Left side fin of a robot fish: the skin facing the body, on the cathode side of a flow cell filled at 0.2 bar. Three yearly, in salt water.

Datum: on the cell seam, 2 inside the root edge and 14.5 above its lower corner; x outward, y up, z toward the body.

Other skin's outline (x,y,r): -2,-14.5,3; 47,-50.5,2.2; 61,-12.5,34; 98.5,-17,2.2; 92.5,14.5,21; 134.5,22,2.2; 116.5,40,15; 129,60,2.2; 98.5,48.5,12; 89,74.5,2.2; -2,21,3. Rim 4.5. Lip 0.8 high, 1.7 outside the channels. Ribs 5.6 wide, inward from x,y,angle,length: 122,54.5,20°,97; 126,22.5,12°,113; 92.5,-13.5,-1°,74; 120,38,16°,56; 97,2.5,5°,39; 52,-31,-20°,17.

Ø1.2 rays at z=5, each x,y,angle,length inside: 86,70,30.5°,88; 122,54.5,20°,97; 126,22.5,12°,97; 92.5,-13.5,-1°,42; 44,-45,-35°,44.

Catholyte 5 deep. Mount face z=7.5, with holes 3.3 deep: Ø7.5 feed at 19,16.8; Ø4.5 at 7,17. A post under y=-17, x=39.5–47, carries the folded fin. Ø2 crimps leave the root at y=-3, z=1.1 and at y=-9, z=-1.3.

At 0.2 bar a soft flat fin would balloon, so I cast this skin in Shore 60A silicone and let the ribs stand through the 5 mm catholyte pocket, to be bonded to the other skin. The wall over the pocket is 2.5 mm.

A 0.8 mm spigot enters the other skin's lip with 0.2 mm play and presses on the membrane's edge. The rays lie in 1.3 mm grooves open toward the body, so they are laid in sideways and bonded after casting. Where they leave the fin, 4 mm sleeves support them.

A 7 mm nipple with a 4 mm bore brings in the liquid. With a 4 mm dowel beside it, it fixes both position and angle on the mount. Both are 2.8 mm long, so they do not bottom in their holes. A lug, 7.5 x 7 mm and 6.5 mm tall, hangs the folded fin on the post.

Half of a boot on the root edge pots the crimps, so that the leads flex and the fine collectors do not.

The model, in CadQuery:

```python
"""Pectoral inner skin left. The cathode skin, with the grooves of the five rays; a bellows in the mount fills it through the nipple.
It is drawn with z toward the body. Those axes are left-handed, so it is mirrored at the end: in the result, z points away from the body."""

from math import atan2, cos, radians, sin, tan
import cadquery as cq

CATHODE_SPACE = 5
FELT = 1
LEDGE = 1.5  # the membrane's seat round the pocket
LIP = 0.8
WIRE, WIRE_BEND, WIRE_TAIL = 0.25, 1.2, 3
WIRE_WAY, WIRE_GRIP = 0.35, 2
WIRE_Z = FELT + WIRE / 2
PORT_MOUTH = 0.5
PECTORAL = [(-2, -14.5, 3), (47, -50.5, 2.2), (61, -12.5, 34), (98.5, -17, 2.2), (92.5, 14.5, 21), (134.5, 22, 2.2), (116.5, 40, 15), (129, 60, 2.2),
            (98.5, 48.5, 12), (89, 74.5, 2.2), (-2, 21, 3)]
RAYS = [((86, 70), 30.5, 88, 10, 65), ((122, 54.5), 20, 97, 39, 90), ((126, 22.5), 12, 97, 6, 74), ((92.5, -13.5), -1, 42, 5, 65), ((44, -45), -35, 44, 4, 46)]
RAY = 1.2
RAY_SLEEVE = 4
RAY_Z = 5
RAY_GROOVE = RAY + 0.1  # in the face toward the flank; the ray is bonded in it
RAY_RIB = 5.6
RIBS = [*((tip, angle, length) for (tip, angle, *_), length in zip(RAYS[1:-1], (97, 113, 74))), ((120, 38), 16, 56), ((97, 2.5), 5, 39), ((52, -31), -20, 17)]
FINGER = ((24, 26), (88, 56))  # the first room between the rays, from mouth to end
PECTORAL_RIM, PECTORAL_WALL, PECTORAL_EDGE = 4.5, 2.5, 1.8
CRIMP = 2
BOOT, BOOT_HALF, BOOT_GROOVE = (-8, -12, 0, 0), 3.5, CRIMP + 0.1  # on the root edge; the crimps stand out of it
HINGE_AT = (0, 2)
HINGE_SKEW = 40
ROOT_END = 47
STOP_X, STOP_Y, LUG, LUG_HEIGHT = 39.5, -17, 7, 6.5  # the folded fin lies on a post of the foot, and its weight hangs on that post by a lug; neither is bonded
FOLDS = 6
FOLD_FRONT = 6.5
FOLD_WALL = 0.8
FOLD_GAP = 1
FOLD_NECK, NECK_FRONT = (21.5, 15), 1.7  # of the bellows in the mount; its upper mouth is as wide as a neck, and the mouth's middle gives the nipple's place
ROOT_DUCT = 4
NIPPLE = 7
DOWEL = 4
DOWEL_AT = (7, 17)
DOWEL_LENGTH = 2.8


def polar(length, angle):
    return cq.Vector(length * cos(radians(angle)), length * sin(radians(angle)), 0)


def outline(corners, inset=0, z=0):
    """The wire through corners (x, y, radius), moved inward by inset. Radii shrink where a side is too short for them."""
    count = len(corners)
    points = [cq.Vector(x, y, 0) for x, y, _ in corners]
    ways = [(points[(k + 1) % count] - points[k]).normalized() for k in range(count)]
    turns = [atan2(ways[k - 1].cross(ways[k]).z, ways[k - 1].dot(ways[k])) for k in range(count)]
    inward = [cq.Vector(-way.y, way.x, 0) for way in ways]
    points = [p + (inward[k - 1] + inward[k]) * (inset / (1 + cos(turns[k]))) for k, p in enumerate(points)]
    radii = [max(r - inset * (1 if turn > 0 else -1), 1) for (_, _, r), turn in zip(corners, turns)]
    legs = [r * tan(abs(turn) / 2) for r, turn in zip(radii, turns)]
    room = [min(1, 0.97 * (points[(k + 1) % count] - points[k]).Length / (legs[k] + legs[(k + 1) % count])) for k in range(count)]
    legs = [leg * min(room[k - 1], room[k]) for k, leg in enumerate(legs)]
    start = points[0] + ways[0] * legs[0]
    wire = cq.Workplane("XY", origin=(0, 0, z)).moveTo(start.x, start.y)
    for k in range(count):
        after = (k + 1) % count
        bend = points[after] - ways[k] * legs[after]
        end = points[after] + ways[after] * legs[after]
        wire = wire.lineTo(bend.x, bend.y).tangentArcPoint((end.x, end.y), relative=False)
    return wire.close()


def window(x0, y0, x1, y1, radius=1, z=0):
    return outline([(x0, y0, radius), (x1, y0, radius), (x1, y1, radius), (x0, y1, radius)], z=z)


def rod(x, y, z, length, diameter):
    return cq.Workplane("XY", origin=(x, y, z)).circle(diameter / 2).extrude(length)


def pocket(height, grow=0):
    """The wetted room of the cell, grown all round."""
    fan = outline(PECTORAL, PECTORAL_RIM - grow).extrude(height)
    width = RAY_RIB - 2 * grow
    for tip, angle, length in RIBS:
        fan = fan.cut(cq.Workplane("XY", origin=(*tip, 0)).slot2D(2 * length + width, width, angle).extrude(height))
    return fan


def collector_route():
    """The stitch line of the current collector, from its tail outside the rim, a short way along the rim, and to the felt"""
    wall = PECTORAL[0][0] + PECTORAL_RIM - WIRE_GRIP / 2
    mouth, end = (cq.Vector(x, y, 0) for x, y in FINGER)
    aside = cq.Vector(0, 0, 1.5).cross((end - mouth).normalized())
    y, leave = -3, 15
    return [cq.Vector(PECTORAL[0][0] - WIRE_TAIL, y, 0), cq.Vector(wall, y, 0), cq.Vector(wall, leave, 0), mouth + aside]


def wire_way():
    """The cranked slot in which the collector leaves the cell; it takes the pull off the felt, and fills with adhesive as the rim is bonded."""
    points = collector_route()
    line = cq.Workplane("XY").moveTo(points[0].x, points[0].y)
    for before, corner, after in zip(points, points[1:], points[2:]):
        come, go = (corner - before).normalized(), (after - corner).normalized()
        leg = WIRE_BEND * tan(come.getAngle(go) / 2)
        start, end = corner - come * leg, corner + go * leg
        line = line.lineTo(start.x, start.y).tangentArcPoint((end.x, end.y), relative=False)
    return line.lineTo(points[-1].x, points[-1].y).wire().offset2D(WIRE_WAY / 2).extrude(FELT + WIRE)


def pectoral_blank():
    blank = outline(PECTORAL, z=LIP).extrude(CATHODE_SPACE + PECTORAL_WALL - LIP).faces(">Z").edges().fillet(PECTORAL_EDGE)
    # the spigot locates the skin inside the lip, and presses on the membrane's edge
    blank = blank.union(pocket(LIP, LEDGE))
    blank = blank.union(window(*BOOT, 2, z=LIP).extrude(BOOT_HALF - LIP))
    for tip, angle, _, sleeve, _ in RAYS:
        start = cq.Vector(*tip, RAY_Z) - polar(RAY_SLEEVE, angle)
        plane = cq.Plane(origin=start, xDir=(0, 0, 1), normal=polar(1, angle))
        blank = blank.union(cq.Workplane(plane).circle(RAY_SLEEVE / 2).extrude(RAY_SLEEVE + sleeve))
    return blank


def boot_groove():
    """It holds a crimp in adhesive, so that the lead bends and the collector does not."""
    tail = collector_route()[0]
    length = tail.x + WIRE_GRIP - BOOT[0]
    return cq.Workplane("XY", origin=(BOOT[0] + length / 2, tail.y, WIRE_Z)).box(length, BOOT_GROOVE, BOOT_GROOVE)


def ray_groove(tip, angle, inside, sleeve):
    start = cq.Vector(*tip, RAY_Z) - polar(inside, angle)
    plane = cq.Plane(origin=start, xDir=(0, 0, 1), normal=polar(1, angle))
    return (
        cq.Workplane(plane)
        .center(RAY_SLEEVE / 2, 0)
        .slot2D(RAY_SLEEVE + RAY_GROOVE, RAY_GROOVE)
        .extrude(inside + sleeve + RAY)
    )


FOLD_THICK = 2 * FOLD_WALL + FOLD_GAP
FOLD_PITCH = FOLD_THICK + FOLD_GAP
BELLOWS_HALF = (FOLDS * FOLD_PITCH - FOLD_GAP) / 2
FOLD_LEAN = 1 / tan(radians(HINGE_SKEW))  # each fold is shifted along the axis, so that all lie midway between flank and fin
NECK_X, END_Y = FOLD_FRONT + NECK_FRONT + FOLD_NECK[0] / 2, FOLD_LEAN * (BELLOWS_HALF - FOLD_THICK / 2)
FIN_PORT = (HINGE_AT[0] + NECK_X,
            HINGE_AT[1] + END_Y * cos(radians(HINGE_SKEW)) + BELLOWS_HALF * sin(radians(HINGE_SKEW)))  # the middle of the bellows' upper mouth

face = CATHODE_SPACE + PECTORAL_WALL
skin = pectoral_blank()
for at, size in ((FIN_PORT, NIPPLE), (DOWEL_AT, DOWEL)):
    skin = skin.union(rod(*at, face, DOWEL_LENGTH, size).faces(">Z").edges().chamfer(PORT_MOUTH))
lug = window(STOP_X, STOP_Y, ROOT_END, STOP_Y + LUG, z=face).extrude(LUG_HEIGHT).faces(">Z").edges().fillet(PORT_MOUTH)
skin = skin.union(lug)

skin = skin.cut(pocket(CATHODE_SPACE)).cut(wire_way()).cut(boot_groove())
for tip, angle, inside, sleeve, _ in RAYS:
    skin = skin.cut(ray_groove(tip, angle, inside, sleeve))
skin = skin.cut(rod(*FIN_PORT, CATHODE_SPACE, PECTORAL_WALL + DOWEL_LENGTH, ROOT_DUCT))

result = skin.mirror("XY")
```
